A robot's infrared beacon sits high above its hull. This part carries it and guides its two wires, each 0.8 mm thick. Heights are from the floor of the lower socket.

- Lower socket: 5.3 in diameter, 15 deep. The wires leave through its floor.
- Upper socket: 5.3 in diameter, blind, from 136.4 to 147.
- An M3 set screw enters each socket from behind, at 9 and at 143.5. They must fix both height and heading.
- The wires must come out forward, inside the beacon, between 132 and 135.4.
- An overhanging edge pushes the beacon back with 5 N at 130.6. People lift the robot by it with 10 N.
- No wire may hang outside.
- 30 a year.

The sockets call for a 5 mm post, 147 long, and the wires for a hollow one. The push acts 115.6 above the lower socket's mouth: 5 × 115.6 = 580 N mm. A 5 × 1 tube has a section modulus of 10.7 mm³, so it sees 54 MPa there, and 608 / 9.3 = 65 MPa at the flat for the lower set screw; 304 stainless yields near 200. Bending from the lower set screw, the top moves about 0.7 mm. The 3 mm bore takes both wires side by side.

At the back, two flats 0.3 deep and 5 long seat the set screws. They fix the heading, and their ends stop the screws if a hard pull makes them slip.

The wire slot is 2.4 wide and runs from 131.5 to the upper end, on the front. Being open at the end, it can be milled straight in. It lies above the point where the bending is greatest.

The tube is sawn, faced and chamfered 0.3 outside, so that it enters the sockets easily. Left sharp, the bore's ends and the slot's edges can cut the wires that are drawn over them. So the bore's ends are chamfered 0.2, which leaves 0.5 of the 1 mm wall as a flat end to stand on. The slot's edges are deburred by 0.1 to 0.2, inside and out, with a needle file through the open end, before the wires go in; the program draws them sharp and notes it.

CAD program (CadQuery, mm):

```python
"""Mast."""

import cadquery as cq

MAST_D = 5
MAST_BORE = 3
MAST_L = 147
FLAT_DEPTH, FLAT_L, FLATS_AT = 0.3, 5, (9, 143.5)  # seats of the set screws
MAST_SLOT_W, MAST_SLOT_L, MAST_CHAMFER = 2.4, 15.5, 0.3  # lets the wires out inside the beacon
BORE_CHAMFER = 0.2  # keeps the bore's ends from cutting the wires

mast = (
    cq.Workplane("XY")
    .circle(MAST_D / 2)
    .circle(MAST_BORE / 2)
    .extrude(MAST_L)
    .edges(cq.selectors.RadiusNthSelector(-1))
    .chamfer(MAST_CHAMFER)
    .edges(cq.selectors.RadiusNthSelector(0))
    .chamfer(BORE_CHAMFER)
)

flats = (
    cq.Workplane("XY")
    .pushPoints([(0, MAST_D / 2, z) for z in FLATS_AT])
    .box(MAST_D, 2 * FLAT_DEPTH, FLAT_L)
)

# the slot's edges are drawn sharp: deburr them by 0.1 to 0.2, inside and out
slot = (
    cq.Workplane("XZ", origin=(0, 0, MAST_L))
    .slot2D(2 * MAST_SLOT_L, MAST_SLOT_W, 90)
    .extrude(MAST_D)
)

result = mast.cut(flats).cut(slot)
```
